Design the seat for an oil sight glass on the side of a pressure capsule. The capsule's wall is a steel tube, 139.7 mm outside and 5.35 thick, with a 25 mm radial hole at oil level. All distances here are from the capsule's axis.

The bought glass has an M20 x 1.5 thread, 10 long, under a hexagon 8 thick. It seals on a copper ring 20 x 24 x 1.5. A fixed viewing tube ends 96.3 from the axis, and the capsule can sway 1.25 towards it, so the glass must stay short of that.

The inside holds oil and helium at up to 26 bar, and is tested at 39. The seat is permanent; the glass may be changed. We build 400 capsules a year.

A permanent, gas-tight seat on a steel shell is best welded, so the boss is mild steel, turned from 31.75 mm bar. The collar keeps the bar's size and needs no turning outside.

A 24.9 mm spigot, 3 mm long, centres the boss in the 25 mm hole. The shell curves away by 1.1 mm at the hole's sides, so the spigot still enters 1.9 mm there.

The collar is 12 mm high. With its ring, the glass screws in 8.5 mm, and all of that engages outside the shell. The hexagon then ends 69.85 + 12 + 1.5 + 8 = 91.35 mm from the axis, which leaves 5 mm to the viewing tube, or 3.7 mm when the capsule sways.

Face and thread are cut in one chucking, so the copper ring is pressed evenly. The face is 30.7 mm across inside its chamfer, ample for a 24 mm ring.

The part in FreeCAD (millimetres):

```python
"""Sight boss."""

import FreeCAD as App
import Part
from FreeCAD import Vector

SPIGOT_L = 3
SPIGOT_PLAY = 0.1
SIGHT_BOSS, SIGHT_BOSS_L, SIGHT_THREAD = (31.75, 25), 12, (20, 1.5)


def disc(d, z0, z1):
    return Part.makeCylinder(d / 2, z1 - z0, Vector(0, 0, z0))


def weld_boss(stub, length):
    """Collar on the vessel's face at z = 0, spigot in its wall."""
    collar = disc(stub[0], 0, length)
    spigot = disc(stub[1] - SPIGOT_PLAY, -SPIGOT_L, 0)
    return collar.fuse(spigot).removeSplitter()


boss = weld_boss(SIGHT_BOSS, SIGHT_BOSS_L)
top_edges = [e for e in boss.Edges if abs(e.CenterOfMass.z - SIGHT_BOSS_L) < 1e-4]
boss = boss.makeChamfer(0.5, top_edges)
boss = boss.cut(disc(SIGHT_THREAD[0], -SPIGOT_L, SIGHT_BOSS_L))

result = boss
Part.show(result)
```
